The deck of a firefighting robot is held down by M6 countersunk screws, 20 mm long, and each needs something to screw into under the hull's rim. The rim is 4.76 mm steel with a 6.6 mm hole. Above it lie a 2 mm spacer and the 6.35 mm deck, so 6.9 mm of screw comes out below.

Take the hole's axis and the rim's underside as datum. Across the rim there are 9 mm free on either side of the axis. Along the rim there are 35 mm each way, and 25 mm below it. On one side the hull's wall comes down 13 to 15 mm from the axis.

The monitor's recoil and the hose's drag can pull on one screw with up to 1 kN. Spray stands on the deck, and none may reach the electrics through the screw holes. The screws come out for service. Fourteen per robot, 560 a year.

An open nut would hold 1 kN, but water would follow the thread into the hull. So the thread is blind. I saw 50 mm lengths from 15.9 mm square S235 bar, tap them in a jig and weld them under the rim, with unbroken, watertight seams at both ends and along one side.

The bar fits the 18 mm across the rim. The M6 thread is 9 mm deep, and the screw uses 6.9 of it, more than its own diameter. The drill goes three pitches deeper for the tap. With its point it ends 13.5 mm down, which leaves 2.4 mm of solid steel underneath.

The length puts the end welds 25 mm from the thread, and gives a long seam on the side that a torch can reach. It can't reach the other long side, where the hull's wall leaves only 5 to 7 mm beside the bar. Left open, that 50 mm seam would let water in the screw hole creep between bar and rim into the hull. So after painting I close it with a 5 mm bead of polyurethane sealant, which is laid through a 4 mm tube and laps on to both end welds. At 560 a year, a saw stop and one drill jig are all the tooling it needs.

The model, in CadQuery:

```python
"""Nut block. Welded under the rim at each deck screw, and sealed with polyurethane along the side by the hull's wall; its blind thread lets no water in"""

import cadquery as cq

NUT_BLOCK, NUT_BLOCK_L, NUT_BLOCK_THREAD = 15.875, 50, 9
D, PITCH = 6, 1  # M6
CORE_SIZE = D - PITCH  # the stock drill for a thread
DRILL_DEPTH = NUT_BLOCK_THREAD + 3 * PITCH  # blind threads, drilled three pitches deeper

# Blind hole that ends in the drill's point
tapped = (
    cq.Workplane("XZ")
    .polyline([
        (0, 0),
        (D / 2, 0),
        (D / 2, -NUT_BLOCK_THREAD),
        (CORE_SIZE / 2, -NUT_BLOCK_THREAD),
        (CORE_SIZE / 2, -DRILL_DEPTH),
        (0, -DRILL_DEPTH - 0.3 * CORE_SIZE),
    ])
    .close()
    .revolve(360, (0, 0), (0, 1))
)

nut = (
    cq.Workplane("XY")
    .rect(NUT_BLOCK_L, NUT_BLOCK)
    .extrude(-NUT_BLOCK)
    .cut(tapped)
)

result = nut
```
